A robot's wrist gear is driven by a belt pulley, and the pulley's shaft needs support right beside it. The gear's open side must also be closed so that its grease stays in. One part should do both.

Measure outward from the gear unit's flange face. The flange is 55 across, with six 3.4 mm holes on a 49 mm circle, and sits in a 55 H7 bore that continues 3 mm past the face. Threads for its screws lie in the casting behind. The shaft is 8 mm and runs in a sealed ball bearing, 19 outside and 6 wide, which occupies 0 to 6. The pulley starts at 7.5 and the belt at 8.5; nothing, screw heads included, may reach them.

The belt pulls sideways with about 60 N at 11.5. The bearing must be square to the gear and on its axis. 200 a year.

Bearing seat and rim have to share one axis, so this is a turned part. I use 6061-T6 bar: the pulley overhangs the bearing, but even twice its 60 N is only 1.15 MPa on a 19 × 5.5 seat.

The rim is 54.96 across and drops into the same 55 bore that centres the gear. That puts the shaft on the gear's axis with no pin. The disc is 4 thick. Its six 3.4 mm holes match the gear's, so one set of M3 screws clamps cap and gear together. Their heads end at 7, short of the pulley at 7.5.

A hub 26 across rises to 7, also 0.5 short of the pulley. It holds the bearing over 5.5 of its 6 mm width, past a 0.5 lead-in, with a 0.01 press. The last millimetre is a lip with a 17 mm opening, which stops the bearing from moving outward. The sealed bearing closes the middle and the disc closes the rest. Bare metal faces would let grease creep out, so the disc goes on with a thin film of flange sealant between it and the gear's flange.

The model, in FreeCAD:

```python
"""Bearing cap. Closes the wrist gear and carries the bearing beside its pulley."""

import math
import FreeCAD as App
import Part
from FreeCAD import Vector

LEAD_IN = 0.5
PRESS = 0.01
CLEAR = {2.5: 2.9, 3: 3.4, 4: 4.5, 5: 5.5, 6: 6.6, 8: 9, 10: 12}


def polar(r, angle):
    return r * math.cos(math.radians(angle)), r * math.sin(math.radians(angle))


def circle(d, count, start=0):
    return [polar(d / 2, start + 360 * k / count) for k in range(count)]


REDUCER_14_D = 55
REDUCER_14_HOLES = circle(49, 6)
SHAFT_BEARING = (8, 19, 6)
BEARING_CAP_T, BEARING_CAP_HUB, BEARING_CAP_BORE = 4, (26, 7), 17


def bore(shape, d, a, b, at):
    return shape.cut([Part.makeCylinder(d / 2, b - a, Vector(x, y, a)) for x, y in at])


def turned(points):
    """A half section of (radius, z) revolved about Z."""
    corners = [Vector(r, 0, z) for r, z in points]
    face = Part.Face(Part.makePolygon(corners + corners[:1]))
    return face.revolve(Vector(0, 0, 0), Vector(0, 0, 1), 360)


def bearing_cap_section():
    r, rim, (hub, high), deep = (SHAFT_BEARING[1] - PRESS) / 2, REDUCER_14_D / 2 - 0.02, BEARING_CAP_HUB, SHAFT_BEARING[2]
    lip = BEARING_CAP_BORE / 2
    return [(lip, deep), (r, deep), (r, LEAD_IN), (r + LEAD_IN, 0), (rim - LEAD_IN, 0), (rim, LEAD_IN), (rim, BEARING_CAP_T),
            (hub / 2, BEARING_CAP_T), (hub / 2, high), (lip, high)]


cap = turned(bearing_cap_section())
cap = bore(cap, CLEAR[3], 0, BEARING_CAP_T, REDUCER_14_HOLES)

result = cap
Part.show(result)
```
